- Ties both ends of a toothed lift belt to a carriage slide. The belt runs inside a column, so the jaw reaches in through a slot.
- Datum: middle of the slide bar's back edge. The bar is 15.9 mm thick and takes M6 screws from behind.
- Slot: 25 wide, from 13.9 to 38.9 behind the datum. Its mouth is 11.3 to the side, its floor 51.3.
- Belt: 25 wide, 8 mm pitch, round teeth, back 2.3 thick; middle 34.3 to the side, tooth side 27 behind the datum.
- A flat plate, 6.35 thick, closes over the belt from behind.
- Pull: 1,840 N a belt when the lift's fall catch grips.
- The ends are clamped outside the column, then the jaw is pushed in and screwed on.
- 600 a year, indoors.

The shape is the same along its whole length: a block on the slide and a 10 mm tongue into the column. An extrusion gives that directly. At 154 mm a piece and 600 a year the die serves about 92 m of profile, and only grooves and holes are left to machine.

Eighteen milled grooves hold nine teeth of each belt end, so a tooth takes 1,840 / 9 = 204 N. The grooves run out at the tongue's tip, which makes them easy to mill.

A heel 2.4 mm high stands beside the belt. The clamp plate lands on it, 0.1 mm clear of the belt's back. The screws stay tight on metal, and the teeth can't climb out.

One more groove at each end, which makes twenty, lets the plate close. The last grooves that hold lie 68 mm from the middle, so the next tooth of each belt end comes at 76 mm, and the jaw reaches out to 77 mm. On solid metal that tooth would hold the belt up by its own height, about 3.4 mm. Its groove has the same width and depth as the others, and runs out at the jaw's end. The tenth tooth only lies in it; nine take the pull.

Tongue and plate together are 18.8 mm thick and leave 3 mm to each side of the slot; the tip stops 4 mm short of its floor.

Four M6 screws go into the slide. With the pull 34.3 mm off their line, the worst one sees about 590 N of shear.

The part in build123d (millimetres):

```python
"""Clamp jaw. Reaches from the slide into the column; each end of the belt holds by nine teeth in its grooves."""

from build123d import *

PITCH = {3: 0.5, 4: 0.7, 5: 0.8, 6: 1.0, 8: 1.25, 10: 1.5}  # ISO coarse threads
CLEAR = {3: 3.4, 4: 4.5, 5: 5.5, 6: 6.6, 8: 9, 10: 11}  # ISO 273 medium holes
ROLL_GAP = 0.3  # between a guide roller and its extruded track
COLUMN_U = 495
COLUMN_W = 56
COLUMN_IN = COLUMN_U - COLUMN_W / 2
TRACK_Y = -6
BELT_PITCH = 8
BELT_W = 25
BELT_T = 2.3
PULLEY_R = 40.1
BELT_U = 490
SLIDE_T = 15.875
SLIDE_W = 38.1
EDGE_ROLLER_D = 22
SLIDE_U = COLUMN_IN - ROLL_GAP - EDGE_ROLLER_D / 2
CLAMP_SCREW_ZS, JAW_SCREW_ZS = (-67.5, -35, 35, 67.5), (-52, -17.5, 17.5, 52)  # into the slide; into the jaw
CLAMP_L, CLAMP_TONGUE, CLAMP_GROOVES, CLAMP_GROOVE_D, CLAMP_GROOVE_DEEP = 154, 10, 20, 5.556, 3.5  # the last groove at each end only clears a tenth tooth
CLAMP_REACH = BELT_U + BELT_W / 2 + 0.5 - SLIDE_U
CLAMP_FACE = PULLEY_R - 0.05 - TRACK_Y - SLIDE_W / 2  # from the slide's back edge to the belt
CLAMP_HEEL = BELT_T + 0.1
PX = (1, 0, 0)
PY = (0, 1, 0)
NY = (0, -1, 0)
PZ = (0, 0, 1)
CUT = Mode.SUBTRACT
ON_BASE = (Align.CENTER, Align.CENTER, Align.MIN)


def place(at=(0, 0, 0), axis=PZ, x=None):
    """The place of a piece whose own z points along axis."""
    return Location(Plane(at, x_dir=x or (PY if abs(axis[0]) > 0.9 else PX), z_dir=axis))


def outline(points):
    """A polygon through (x, y) or (x, y, corner radius)."""
    with BuildSketch() as sketch:
        Polygon(*[p[:2] for p in points], align=None)
        for radius in {p[2] for p in points if len(p) > 2 and p[2]}:
            corners = [Vector(p[:2]) for p in points if len(p) > 2 and p[2] == radius]
            fillet([v for v in sketch.vertices() if any((Vector(v) - c).length < 1e-4 for c in corners)], radius)
    return sketch.sketch


def along_y(sketch, y0, y1, mode=Mode.ADD):
    """Extrudes a sketch drawn in (x, z)."""
    extrude(Plane.XZ.offset(-y0) * sketch, y1 - y0, dir=PY, mode=mode)


def along_z(sketch, z0, z1, mode=Mode.ADD):
    extrude(Plane.XY.offset(z0) * sketch, z1 - z0, dir=PZ, mode=mode)


def about(size, middle=0):
    return middle - size / 2, middle + size / 2


def rods(points, way, d, length, mode=Mode.ADD):
    with Locations(*[place(p, way) for p in points]):
        Cylinder(d / 2, length, align=ON_BASE, mode=mode)


def holes(points, way, d, depth):
    """Holes from each point along way. A tapped one has its thread's major diameter."""
    if points:
        rods(points, way, d, depth, CUT)


def blind_holes(points, way, d, depth):
    """Drilled holes that end in the drill's 118 degree point."""
    holes(points, way, d, depth)
    with Locations(*[place(Vector(p) + Vector(way) * depth, way) for p in points]):
        Cone(d / 2, 0, 0.3 * d, align=ON_BASE, mode=CUT)


def blind_taps(points, way, m, depth):
    """Threads of a depth, in holes drilled three pitches deeper."""
    blind_holes(points, way, round(m - PITCH[m], 1), depth + 3 * PITCH[m])
    holes(points, way, m, depth)


def slot(length, width):
    with BuildSketch() as sketch:
        SlotOverall(length, width)
    return sketch.sketch


CLAMP_HEEL_END = BELT_U - BELT_W / 2 - 4 - SLIDE_U
CLAMP_JAW = [(-SLIDE_T / 2, 0), (SLIDE_T / 2, 0), (SLIDE_T / 2, CLAMP_FACE - CLAMP_TONGUE, 2), (CLAMP_REACH, CLAMP_FACE - CLAMP_TONGUE, 1),
             (CLAMP_REACH, CLAMP_FACE), (CLAMP_HEEL_END, CLAMP_FACE), (CLAMP_HEEL_END, CLAMP_FACE + CLAMP_HEEL), (-SLIDE_T / 2, CLAMP_FACE + CLAMP_HEEL)]
CLAMP_GROOVE_ZS = [(k - (CLAMP_GROOVES - 1) / 2) * BELT_PITCH for k in range(CLAMP_GROOVES)]
CLAMP_GROOVE_FROM = CLAMP_HEEL_END + 0.5 + CLAMP_GROOVE_D / 2

with BuildPart() as jaw:
    along_z(outline(CLAMP_JAW), *about(CLAMP_L))
    for z in CLAMP_GROOVE_ZS:
        along_y(Pos((CLAMP_GROOVE_FROM + CLAMP_REACH) / 2, z) * slot(CLAMP_REACH - CLAMP_GROOVE_FROM + CLAMP_GROOVE_D, CLAMP_GROOVE_D),
                CLAMP_FACE - CLAMP_GROOVE_DEEP, CLAMP_FACE, CUT)
    holes([(0, 0, z) for z in CLAMP_SCREW_ZS], PY, CLEAR[6], CLAMP_FACE + CLAMP_HEEL)
    blind_taps([(0, CLAMP_FACE + CLAMP_HEEL, z) for z in JAW_SCREW_ZS], NY, 6, 15)

result = jaw.part
```
